A robot's thigh is a frame of two parallel aluminium plates, 4 mm thick and 42 mm apart, which are clamped together 90 mm below the hip axis and meet the knee axle at 364 mm. Together they carry up to 4,500 N of compression, on as little as 24 mm of width each in their lower half, and this part must keep them from bowing toward or away from each other, at 185 and at 295 mm below the hip. Each plate has a 5.5 mm hole there for an M5 screw from outside, and drive ropes pass in front and behind, so everything must stay within 15 mm of the line between the holes; the yearly need is 400.

Over the free 274 mm, a plate 24 × 4 mm with pinned ends buckles at about 1,200 N, and its share is 2,250 N. With ties at the two given places the longest free span is 110 mm, and the same sum gives 7,400 N.

The bracing force itself is small, so the ends matter more than the shank. I make the tie 12 mm in diameter, which gives each plate a flat seat round its 5.5 mm hole and stays well inside the 15 mm limit. Its length is the plates' distance, 42 mm.

Both ends are tapped M5, 10 mm deep, and the middle stays solid. A screw pulled to 5,000 N loads the threaded end with 5,000 / 93 mm² = 54 MPa, which is light for 7075. It is turned from bar, with edges broken by 0.3 mm.

The part in build123d (millimetres):

```python
"""Leg tie. A spacer that is tapped at both ends; z runs across the thigh, from one plate's face at 0 to the other's."""

from build123d import *

PITCH = {2: 0.4, 2.5: 0.45, 3: 0.5, 4: 0.7, 5: 0.8, 6: 1, 8: 1.25}
LEAD_IN = 0.3
SLOT = 21                                  # half the gap between the thigh plates
CUT = Mode.SUBTRACT


def outline(corners):
    """A polygon sketch; a corner (u, v, r) is rounded by r."""
    if sum(a[0] * b[1] - b[0] * a[1] for a, b in zip(corners, [*corners[1:], corners[0]])) < 0:
        corners = corners[::-1]
    with BuildSketch(mode=Mode.PRIVATE) as sketch:
        Polygon(*(c[:2] for c in corners), align=None)
        for u, v, radius in (c for c in corners if len(c) > 2):
            fillet(sketch.vertices().sort_by_distance((u, v, 0))[0], radius)
    return sketch.sketch


def half_section(corners):
    """The sketch of a turned piece from (diameter, z); a corner (d, z, c) is chamfered by c."""
    points, plain = [], [Vector(c[0] / 2, c[1]) for c in corners]
    for k, corner in enumerate(corners):
        near = (plain[k - 1], plain[(k + 1) % len(plain)])
        points += [plain[k] + (n - plain[k]).normalized() * corner[2] for n in near] if len(corner) > 2 else [plain[k]]
    return Plane.XZ * outline([(p.X, p.Y) for p in points])


def rod(place, diameter, depth, above=0):
    """A cylinder that runs from a place down its z."""
    return Solid.make_cylinder(diameter / 2, depth + above, Plane(place * Pos(0, 0, -depth)))


def bore(places, diameter, depth, above=0):
    """Flat-bottomed holes in the piece that is being built."""
    add([rod(p, diameter, depth, above) for p in places], mode=CUT)


def tap(places, size, depth):
    """Blind tapped holes; the tap drill runs on past the thread."""
    bore(places, size - PITCH[size], depth + 2 * PITCH[size])
    bore(places, size, depth)


length = 2 * SLOT
diameter = 12
size = 5
depth = None

with BuildPart() as tie:
    revolve(half_section([(0, 0), (diameter, 0, LEAD_IN), (diameter, length, LEAD_IN), (0, length)]), Axis.Z)
    tap([Pos(0, 0, length), Rot(180, 0, 0)], size, depth or 2 * size)

result = tie.part
```
